The user of a small ratchet wrench changes direction with one thumb, and this part carries the thumb's movement to a sprung plunger. Heights are from the head's middle plane.

- Head: Ø5 bore from a floor at −3.9 up to 3.2, then a Ø6 recess up to the top face at 4.75. Entry from above.
- Thumb arm: it swings over a flat at 2.8, free to 11 mm from the axis. Walls 1.1 mm beyond its centre line stop it 45° to each side.
- Plunger: Ø2.4, 4.15 long, at height 0.2, pointing away from the arm. Its round nose, of 1.2 radius, must press in until its tip is 2.45 from the axis. A spring inside pushes with up to 6.8 N.
- Dust cap: 0.76 thick, in a groove from −2.9 to −2.05. It comes in from the plunger's side to 1.56 from the axis, and must keep this part from lifting out.
- Thumb force 15 N at most.
- Oil and grit.
- Yearly need: 8,000.

Thumb arm, disc and stem are one investment casting in 42CrMo4. At 8,000 a year this saves milling the rounded arm from solid. The stem is then machined, and the part hardened and blackened.

The stem is 4.88 mm across, with 0.12 mm of play, and bears above and below the plunger. The cross hole is 2.5 mm wide with a flat floor 1.7 mm behind the axis. That is as deep as the pressed-in plunger needs, 4.15 − 2.45, and it leaves 0.74 mm of wall at its centre and 0.4 mm at its sides.

Lower down, a waist 2.8 mm across and 1 mm high takes the edge of the dust cap, so no screw or clip is needed. Between waist and hole 0.95 mm of steel remains.

The arm reaches 7.7 mm from the axis for leverage. It is 2.2 mm wide, so it meets the walls at 45 degrees. Its underside, at 3.2 mm, clears the flat by 0.4 mm, and its top rises outward by 3.5 degrees with rounded edges for the thumb.

The part in FreeCAD (millimetres):

```python
"""Lever. The thumb arm points along +x and the plunger's hole along -x. With stock: the casting."""

import FreeCAD as App
import Part
from FreeCAD import Vector

HEAD_T = 9.5
TOP = HEAD_T / 2
LEVER_SEAT = 6
SEAT_Z, STEM_BORE, STEM_FLOOR = 3.2, 5, -3.9  # the floor under the lever's disc, and the bore of its stem
CAP_SLOT_Z = -2.9
PLAY = 0.12
END_PLAY = 0.1
EDGE = 0.3
HUB_TOP = TOP + 0.1
ARM_L = 7.7
ARM_W = 2.2
ARM_SLOPE = 3.5
RIDGE_X = 0.5
DISC_D, STEM_D, STEM_END = LEVER_SEAT - 0.2, STEM_BORE - PLAY, STEM_FLOOR + 0.15
WAIST_D, WAIST_W, WAIST_Z = 2.8, 1, CAP_SLOT_Z - END_PLAY  # the dust cap enters the stem here, and keeps the lever in
PLUNGER_Z = 0.2
PLUNGER_HOLE, HOLE_FLOOR = 2.5, 1.7  # flat-bottomed, and so far behind the lever's axis
stock = 0


def top_edges(shape):
    return max(shape.Faces, key=lambda face: face.CenterOfMass.z).Edges


above_arm = (
    Part.makeBox(4 * ARM_L, 4 * ARM_W, TOP, Vector(-2 * ARM_L, -2 * ARM_W, 0))
    .rotated(Vector(0, 0, 0), Vector(0, 1, 0), -ARM_SLOPE)
    .translated(Vector(RIDGE_X, 0, HUB_TOP))
)
r = ARM_W / 2
tip_x = ARM_L - r
a, b = Vector(0, -r, SEAT_Z), Vector(tip_x, -r, SEAT_Z)
c, d = Vector(tip_x, r, SEAT_Z), Vector(0, r, SEAT_Z)
outline = Part.Wire([
    Part.LineSegment(a, b).toShape(),
    Part.Arc(b, Vector(ARM_L, 0, SEAT_Z), c).toShape(),
    Part.LineSegment(c, d).toShape(),
    Part.Arc(d, Vector(-r, 0, SEAT_Z), a).toShape(),
])
arm = Part.Face(outline).extrude(Vector(0, 0, TOP)).cut(above_arm)
arm = arm.makeFillet(0.45 * ARM_W, top_edges(arm))

stem = Part.makeCylinder(STEM_D / 2 + stock, SEAT_Z - STEM_END, Vector(0, 0, STEM_END))
disc = Part.makeCylinder(DISC_D / 2, HUB_TOP - SEAT_Z, Vector(0, 0, SEAT_Z))
disc = disc.makeFillet(EDGE, top_edges(disc))
lever = disc.fuse(stem).fuse(arm).removeSplitter()
if not stock:
    waist = Part.makeCylinder(STEM_D, WAIST_W, Vector(0, 0, WAIST_Z)).cut(
        Part.makeCylinder(WAIST_D / 2, WAIST_W, Vector(0, 0, WAIST_Z))
    )
    plunger_hole = Part.makeCylinder(
        PLUNGER_HOLE / 2, STEM_D, Vector(HOLE_FLOOR, 0, PLUNGER_Z), Vector(-1, 0, 0)
    )
    lever = lever.cut(waist).cut(plunger_hole).removeSplitter()

result = lever
Part.show(result)
```
